Users of a benchtop chiller tip this air-intake cover 20° forward by hand and lift it out, without tools, to wash the filter on its back, 156 × 261 × 8 mm, which slides in two rails with flat feet from x ±78.8 to ±89.8. From the middle of the base's front upper edge, the 2 mm base has slots 21 wide at x ±60, 7.6 to 11.9 back; magnets of 18 N each end 1.2 back at x ±58, 272 up; the frame lies 12.7 back, posts stand at x ±93.8 and the fascia begins 312.5 up, but its apron hangs behind the cover down to 287.5 up, its face 11.5 back. It passes 300 m³/h to fins at x ±75, 13 to 275.5 up, and keeps fingers out; 1,500 a year.

The cover needs neither hinge nor latch. Two tabs, 20 wide, drop 4.5 mm into the base's slots, and at 20° their tips bear on the slots' rear edges. The magnets pull directly on the sheet, which is 1.2 mm DC01, laser-cut, folded and powder-coated. A notch 85 wide and 13.5 deep in the top edge takes the fingers. Opening needs at most 36 × 270 / 295 = 33 N there.

There are 133 slots of 4 × 30 mm, too narrow for a finger, over a field 151 wide that matches the fins. They open 0.0155 m², so air enters at 0.083 / 0.0155 = 5.4 m/s.

The sides turn back 11 mm, which stiffens the sheet and stays 1.7 clear of the frame and 0.5 clear of the fascia's apron. The lower edge turns back 7.6 mm; it stands on the base and carries the filter. At 185.6 wide, the cover has 1 mm to each post.

CAD program (CadQuery, mm):

```python
"""Grille."""

import cadquery as cq

T = 1.2  # panels, frames, deck and tank; inside bend radius one thickness
THICK = 2  # base, shelf and brackets
BEND = 2 * T
WIDTH = 230
SKIRT_PLAY = 0.5  # for the side panels' paint and the folds' tolerance
BODY_X = WIDTH / 2 - T - SKIRT_PLAY
FOOT_H = 25
FLOOR = FOOT_H + THICK
POST_W = 19.5
POST_X = BODY_X - POST_W
SLOT_W, SLOT_L = 4, 30
FRONT_VENT = (19, 147, 7, 35, 286)
GRILLE_X, GRILLE_TOP, GRILLE_D, NOTCH_W, NOTCH_H = POST_X - 1, 338, 11, 85, 13.5
TAB_X = 60
TAB_W = 20
TAB_BACK = 10
TAB_DROP = 4.5


def vent(columns, width, rows, pitch, top):
    middle = top - ((rows - 1) * pitch + SLOT_L) / 2
    return (
        cq.Workplane("XZ", origin=(0, 0, middle - FLOOR))
        .rarray(width / (columns - 1), pitch, columns, rows)
        .slot2D(SLOT_L, SLOT_W, 90)
        .extrude(-T)
    )


height = GRILLE_TOP - FLOOR
x, low = NOTCH_W / 2, height - NOTCH_H

# Front panel with its two side flanges
panel = (
    cq.Workplane("XY", origin=(0, 0, BEND))
    .polyline([
        (-GRILLE_X, GRILLE_D), (-GRILLE_X, 0), (GRILLE_X, 0), (GRILLE_X, GRILLE_D),
        (GRILLE_X - T, GRILLE_D), (GRILLE_X - T, T), (T - GRILLE_X, T), (T - GRILLE_X, GRILLE_D),
    ])
    .close()
    .extrude(height - BEND)
)
panel = panel.edges("|Z").edges("<<Y[1]").fillet(T)
panel = panel.edges("|Z and <Y").fillet(BEND)

# Notch in the top edge
notch = cq.Workplane("XY", origin=(0, 0, low)).box(NOTCH_W, T, NOTCH_H, centered=(True, False, False))
panel = panel.cut(notch)
for z, radius in ((low, 4), (height, 3)):
    corners = cq.selectors.BoxSelector((-x - 1, -1, z - 1), (x + 1, T + 1, z + 1))
    panel = panel.edges(corners).edges("|Y").fillet(radius)

panel = panel.cut(vent(*FRONT_VENT))

# Bottom flange
flange = (
    cq.Workplane("YZ")
    .polyline([(0, 10), (0, 0), (TAB_BACK - BEND, 0), (TAB_BACK - BEND, T), (T, T), (T, 10)])
    .close()
    .extrude(GRILLE_X - BEND - 0.5, both=True)
)
flange = flange.edges(cq.selectors.NearestToPointSelector((0, T, T))).fillet(T)
flange = flange.edges("|X and <Y and <Z").fillet(BEND)

# Tabs folded down from the flange
tab = (
    cq.Workplane("YZ")
    .polyline([
        (BEND, 0), (TAB_BACK - T, 0), (TAB_BACK - T, -TAB_DROP),
        (TAB_BACK, -TAB_DROP), (TAB_BACK, T), (BEND, T),
    ])
    .close()
    .extrude(TAB_W / 2, both=True)
)
tab = tab.edges(cq.selectors.NearestToPointSelector((0, TAB_BACK - T, 0))).fillet(T)
tab = tab.edges("|X and >Y and >Z").fillet(BEND)

result = panel.union(flange)
for at in (-TAB_X, TAB_X):
    result = result.union(tab.translate((at, 0, 0)))
```
